A tractor's rear power take-off should turn at 540 rpm when the engine runs at about 2,400, and this is the driven gear of its single reduction. It meshes with a pinion of module 3, 19 teeth, 20 degrees pressure angle and 38 mm face, on an axis 156 mm away, and sits on a shaft with an involute spline of 60 mm outside diameter, module 3, 18 teeth and 20 degrees pressure angle, clamped between two washers 38 mm apart. At full engine torque the pinion brings 325 N m; the gear runs in oil, in a case with 135 mm of room round its axis, and 100 are made a year.

The axes fix the tooth count: 2 × 156 / 3 − 19 = 85. That gives 2,400 × 19 / 85 = 536 rpm and a tip diameter of 261 mm, which leaves 4.5 mm to the case.

Full torque is 325 / 0.0285 = 11.4 kN at the teeth, or 100 N/mm² on 38 mm of face and module 3 before the form factor. The contact pressure is what rules out a soft gear, so I use 16MnCr5, hobbed and then case-hardened.

The gear is a plain disc as wide as the pinion. Its flat sides meet the washers directly, so it needs no hub or separate spacer. The spline is broached through before the teeth are cut, and the teeth are then hobbed true to it. I leave the disc solid, which costs some weight.

The part in FreeCAD (millimetres):

```python
"""PTO gear."""

import math

import FreeCAD as App
import Part
from FreeCAD import Vector

PRESSURE_ANGLE = 20
BACKLASH = 0.2
SPLINES = {25: (1.25, 18), 30: (1.5, 18), 35: (1.75, 18), 40: (1.25, 30), 45: (1.5, 28), 50: (2.5, 18), 60: (3, 18), 70: (2.5, 26), 80: (2.5, 30)}  # outside diameter: module, teeth
PTO_MODULE, PTO_TEETH, PTO_FACE = 3, (19, 85), 38
SIDES = (-1, 1)


def polar(radius, angle):
    return Vector(radius * math.cos(math.radians(angle)), radius * math.sin(math.radians(angle)), 0)


def flank(module, teeth, radius, backlash=0.0):
    """Half the angle that an involute tooth covers at a radius."""
    pressure = math.radians(PRESSURE_ANGLE)
    roll = math.acos(min(1, module * teeth / 2 * math.cos(pressure) / radius))
    thick = module * math.pi / 2 - backlash
    return math.degrees(thick / (module * teeth) + math.tan(pressure) - pressure - math.tan(roll) + roll)


def tip_d(module, teeth):
    return module * (teeth + 2)


def spline_edge(points):
    curve = Part.BSplineCurve()
    curve.interpolate(points)
    return curve.toShape()


def cut_teeth(wheel, module, teeth, height, backlash=BACKLASH):
    """Cuts the gaps of a spur wheel about Z, with rounded roots; a tooth stands on +X."""
    tip = tip_d(module, teeth) / 2
    root, edges = tip - 2.25 * module, []
    half = lambda r: flank(module, teeth, r, backlash)
    foot = root + 0.45 * module
    blend = [(root + up * module, half(foot) + math.degrees(out * module / root)) for up, out in ((0, 0.37), (0.12, 0.13))]
    side = blend + [(r, half(r)) for r in (foot + (tip + 0.1 - foot) * k / 4 for k in range(5))]
    for k in range(teeth):
        a, b, c = ([polar(r, 360 * (k + n) / teeth + s * angle) for r, angle in side] for n, s in ((0, 1), (1, -1), (1, 1)))
        edges += [
            spline_edge(a[:1:-1]),
            Part.Arc(a[2], a[1], a[0]).toShape(),
            Part.LineSegment(a[0], b[0]).toShape(),
            Part.Arc(b[0], b[1], b[2]).toShape(),
            spline_edge(b[2:]),
            Part.LineSegment(b[-1], c[-1]).toShape(),
        ]
    return wheel.common(Part.Face(Part.Wire(edges)).extrude(Vector(0, 0, height)))


def spline_minor(d):
    return round(d - 2.4 * SPLINES[d][0], 1)


def spline_outline(d, play=0.08):
    """The broach for a hub on an involute spline of outside diameter d."""
    module, teeth = SPLINES[d]
    half = [(r, flank(module, teeth, r) + math.degrees(play / r)) for r in (d / 2 - 1.35 * module, d / 2 - 0.75 * module, d / 2 + 2 * play)]
    return [polar(r, 360 * k / teeth + s * a) for k in range(teeth) for s in SIDES for r, a in half[::-s]]


def spline_bore(wheel, d, height):
    points = spline_outline(d)
    broach = Part.Face(Part.makePolygon(points + points[:1])).extrude(Vector(0, 0, height))
    return wheel.cut(Part.makeCylinder(spline_minor(d) / 2, height)).cut(broach)


gear = Part.makeCylinder(tip_d(PTO_MODULE, PTO_TEETH[1]) / 2, PTO_FACE)
gear.rotate(Vector(0, 0, 0), Vector(0, 0, 1), 180 / PTO_TEETH[1])  # the seam lies in a gap
gear = cut_teeth(gear, PTO_MODULE, PTO_TEETH[1], PTO_FACE)
gear = spline_bore(gear, 60, PTO_FACE)

result = gear
Part.show(result)
```
